In a drone's folding arm, a cam on one half of the joint pulls the other half tight through this sliding part. Sizes are in mm: x from the joint's face into the moving half, heights from the part's sliding axis.

- Guide: a 7 mm hole from x 4.5 to 16. In front of it a slot 8.2 wide runs upward.
- Cam: it bears toward the joint's face, at heights from 5 up. A collar at 10.8 limits the room above.
- Travel: the loaded surface rests at x 4.5 and moves up to 0.5 toward the face, which the part must never touch.
- Spring: disc springs, 12.5 outside and 6.2 bore, stand on the far wall at x 16. Compressed to 4.25, with the latch shut, they give 455 N. On its way there the cam passes the point of full travel, where they are at 4.17 and give about 500 N. The preload must be adjustable.

The part works in dust and spray mist without grease. 1,800 are needed a year.

The cam pushes beside the axis, so the part is a bolt with a toe on one side. The toe is 8 mm wide and runs in the 8.2 mm slot, which keeps the bolt from turning. It reaches 9.5 mm up, clear of the collar at 10.8 mm.

Its thickness is 3.5 mm. At full travel the loaded surface is at x 4.0, so 0.5 mm remains to the joint's face. The cam's force acts about 3.8 mm beyond the shank: 500 N x 3.8 mm / 16.3 mm³ = 117 MPa at full travel, which is low for quenched and tempered 420 stainless steel. The toe is hardened as well, because the cam rubs on a narrow line.

A 6.9 mm guide, 11 mm long, takes the tilting moment in the hole. Behind it the shank is 6 mm, to pass the springs, and its last 10 mm carry an M6 thread. A lock nut there sets the preload.

The bolt is turned and threaded from bar, and the toe is milled out of its head.

The model, in build123d:

```python
"""Latch striker. A sliding bolt with a hardened toe, whose back, the loaded surface, lies on z = 0; z runs into the moving half, and x is up"""

import math
from build123d import *

STRIKER_D = 6
STRIKER_L = 25
STRIKER_GUIDE = (7, 11)
STRIKER_TOE = (8, 3.5, 9.5)
X = Vector(1, 0, 0)
Y = Vector(0, 1, 0)
SIDE = Plane((0, 0, 0), x_dir=X, z_dir=-Y)  # sketches in x and z


def outline(corners):
    """A sketch through corners (u, v), or (u, v, radius) where one is rounded."""
    points, spans = [Vector(*c[:2]) for c in corners], []
    for k, (p, c) in enumerate(zip(points, corners)):
        if len(c) < 3:
            spans.append((p,))
            continue
        a, b = (points[k - 1] - p).normalized(), (points[(k + 1) % len(points)] - p).normalized()
        half = math.acos(a.dot(b)) / 2
        leg = c[2] / math.tan(half)
        spans.append((p + a * leg, p + (a + b).normalized() * (c[2] / math.sin(half) - c[2]), p + b * leg))
    edges = []
    for span, after in zip(spans, spans[1:] + spans[:1]):
        if len(span) == 3:
            edges.append(Edge.make_three_point_arc(*span))
        if (after[0] - span[-1]).length > 1e-6:
            edges.append(Edge.make_line(span[-1], after[0]))
    face = Face(Wire(edges))
    return face if face.normal_at().Z > 0 else -face


def box_outline(u0, u1, v0, v1, radius=0):
    return outline([(u, v, radius) if radius else (u, v) for u, v in ((u0, v0), (u1, v0), (u1, v1), (u0, v1))])


def disc(d, u=0, v=0):
    return Face(Wire.make_circle(d / 2, Plane((u, v, 0))))


def prism(sketch, start, end, plane=Plane.XY, mode=Mode.ADD):
    """Extrudes a sketch between two offsets from its plane."""
    return extrude(plane.offset(start) * sketch, end - start, dir=plane.z_dir, mode=mode)


def turned(profile, plane=Plane.XY, mode=Mode.ADD):
    """Revolves corners (r, z) about the plane's normal."""
    return revolve(plane.location * SIDE.location * outline(profile), Axis(plane.origin, plane.z_dir), mode=mode)


STRIKER_R = STRIKER_GUIDE[0] / 2 - 0.05
STRIKER = [(STRIKER_D / 2 - 0.6, STRIKER_L), (STRIKER_D / 2, STRIKER_L - 0.6), (STRIKER_D / 2, STRIKER_GUIDE[1] + 0.4), (STRIKER_R, STRIKER_GUIDE[1]), (STRIKER_R, 0)]

width, thick, reach = STRIKER_TOE
with BuildPart() as striker:
    turned([(0, STRIKER_L), *STRIKER, (0, 0)])
    prism(disc(2 * reach) & box_outline(-width / 2, 2 * reach, -width / 2, width / 2, width / 2), -thick, 0)

result = striker.part
```
